Air tubes and sensor leads run along the underside of a robot tool's arm and must not hang into the mould area. We need a small holder that keeps one bundle up against the arm: four 4 mm plastic tubes and four 2.5 mm leads, running along x.

The arm is flat underneath and has two M3 threads, 8 mm deep and 25 mm apart across the bundle. Centre your datum between them. The lines carry no load beyond their own weight and the tug of the robot's moves, but they mustn't be nicked or pinched flat, since a squeezed tube slows a slide. The fitter lays the lines first and puts the holder on afterwards. It hangs beside moving parts, so nothing should stand more than 15 mm below the arm. We make 8 a year, used dry, near a warm press.

A plain bridge does the job: it goes over lines already laid, and two screws close it. It is milled from acetal, which is soft enough not to cut the tubes, then tumbled to take off the burrs.

The opening is 16 wide and 9.2 high, 147 mm². The eight lines fill about 70 mm² of that, so they lie in two layers without being squeezed. The bridge below them is 2.8 mm thick, enough for lines that weigh next to nothing, and the whole part is 12 high.

Each foot is 9 mm wide, with an M3 hole 12.5 mm from the middle. The heads are sunk 6 deep, so nothing stands out below. An M3 × 12 screw then reaches 6 mm into the arm, twice its diameter. The outer corners are rounded to 2 mm.

The part in build123d (millimetres):

```python
"""Saddle. Holds tubes and leads up under a long arm; z = 0 on the arm's underside."""

from math import copysign, radians, tan
from build123d import *

UP = (0, 0, 1)
FOOT = (Align.CENTER, Align.CENTER, Align.MIN)
CLEARANCE = {2.5: 2.9, 3: 3.4, 4: 4.5, 6: 6.6, 8: 9}
COUNTERBORE = {2.5: 4.8, 3: 6, 4: 8, 6: 11, 8: 15}
SADDLE_SCREW = 12.5
SADDLE_L, SADDLE_W, SADDLE_H, SADDLE_GAP, SADDLE_GAP_H, SADDLE_SINK = 34, 10, 12, 16, 9.2, 6
SADDLE_SCREWS = [(0, -SADDLE_SCREW), (0, SADDLE_SCREW)]


def on_z(points, z):
    return [(x, y, z) for x, y in points]


def facing(points, way):
    """A place at each point, with its z along way."""
    return [Plane(origin=p, z_dir=way).location for p in points]


def drill(points, way, d, depth, lead_in=0):
    with Locations(*facing(points, way)):
        Cylinder(d / 2, depth, align=FOOT, mode=Mode.SUBTRACT)
        if lead_in:
            Cone(d / 2 + lead_in, d / 2, lead_in, align=FOOT, mode=Mode.SUBTRACT)


def counterbore(points, way, size, sink, through):
    drill(points, way, COUNTERBORE[size], sink)
    drill(points, way, CLEARANCE[size], through)


def brick(x0, x1, y0, y1, z0, z1, mode=Mode.ADD):
    with Locations(((x0 + x1) / 2, (y0 + y1) / 2, (z0 + z1) / 2)):
        Box(abs(x1 - x0), abs(y1 - y0), abs(z1 - z0), mode=mode)


def path(corners):
    """A closed run of (start, end, radius) through corners (x, y) or (x, y, radius); the radius is 0 on a line and negative on a right turn."""
    arcs = []
    for before, corner, after in zip(corners[-1:] + corners[:-1], corners, corners[1:] + corners[:1]):
        at, radius = Vector(corner[:2]), sum(corner[2:])
        into, out = (at - Vector(before[:2])).normalized(), (Vector(after[:2]) - at).normalized()
        reach = radius * tan(radians(into.get_angle(out)) / 2) if radius else 0
        arcs.append((at - into * reach, at + out * reach, copysign(radius, into.cross(out).Z)))
    runs = [run for arc, following in zip(arcs, arcs[1:] + arcs[:1]) for run in (arc, (arc[1], following[0], 0))]
    return [((a.X, a.Y), (b.X, b.Y), radius) for a, b, radius in runs if (b - a).length > 1e-6]


def outline(corners, plane=Plane.XY):
    with BuildSketch() as sketch:
        with BuildLine():
            for start, end, radius in path(corners):
                RadiusArc(start, end, -radius) if radius else Line(start, end)
        make_face()
    return plane * sketch.sketch


def prism(corners, plane, length, mode=Mode.ADD):
    extrude(outline(corners, plane), length, dir=plane.z_dir, mode=mode)


def rounded(x0, x1, y0, y1, r):
    return [(x0, y0, r), (x1, y0, r), (x1, y1, r), (x0, y1, r)]


SADDLE_CORNERS = rounded(-SADDLE_W / 2, SADDLE_W / 2, -SADDLE_L / 2, SADDLE_L / 2, 2)

with BuildPart() as saddle:
    prism(SADDLE_CORNERS, Plane.XY.offset(-SADDLE_H), SADDLE_H)
    brick(-SADDLE_W, SADDLE_W, -SADDLE_GAP / 2, SADDLE_GAP / 2, -SADDLE_GAP_H, 0, Mode.SUBTRACT)
    counterbore(on_z(SADDLE_SCREWS, -SADDLE_H), UP, 3, SADDLE_SINK, SADDLE_H)

result = saddle.part
```
